Spray and wet clippings fly about in the nose of our robotic mower, and a varnished sensor board sits there in an open box. Close the box from above.

Datum is the centre of the box's rim. The box is 41.5 by 159.5 mm outside. Two screw posts for 2.9 mm screws stand level with the rim on its long axis, 80.9 mm either side of the centre; they are 6.4 mm across at the top and slightly wider below. Three rubber grommets sit in one long wall, open to the rim, and their flanges reach 23 mm from the long axis. Above the rim 12 mm is free. The tray round the box drains, so the box needs shelter from water thrown at it, not a watertight joint. It is opened only for repair. 10,000 a year.

Shelter from spray needs an overlap, not a gasket. The lid is a shallow tray turned upside down, moulded in ABS, whose skirt hangs 5 mm over the outside of the box. Water running off it drips clear of the rim.

It measures 51 by 179 mm with 2 mm walls. The width comes from the grommets: the inside is 47 mm wide at the skirt's edge, just enough for flanges that reach 23 mm from the middle. The length takes in both screw posts, so the screws stand under the same roof and no ears are needed. The flat underside lies on the rim and keeps the grommets in their slots.

Two 3.2 mm holes take the screws. The skirt leans 1° to leave the mould, and the upper edge is rounded by 1.5 mm.

CAD program (CadQuery, mm):

```python
"""Sensor lid. Its skirt laps over the box's wall.."""

import cadquery as cq

DRAFT = 1
SIDES = (-1, 1)  # left, right
BOX = (39, 157)
LID_T = 2
LID_SKIRT = 5
LID_SIZE, LID_SCREWS = (BOX[0] + 12, BOX[1] + 22), [(0, side * (BOX[1] / 2 + 2.4)) for side in SIDES]


def lid_block(inset):
    outline = cq.Sketch().rect(LID_SIZE[0] - 2 * inset, LID_SIZE[1] - 2 * inset).vertices().fillet(7 - inset)
    return (
        cq.Workplane("XY", origin=(0, 0, -LID_SKIRT))
        .placeSketch(outline)
        .extrude(LID_SKIRT + LID_T - inset, taper=DRAFT)
    )


lid = (
    lid_block(0)
    .cut(lid_block(LID_T))
    .faces(">Z")
    .edges()
    .fillet(1.5)
    .faces(">Z")
    .workplane(origin=(0, 0, 0))
    .pushPoints(LID_SCREWS)
    .hole(2 * 1.6)
)

result = lid
```
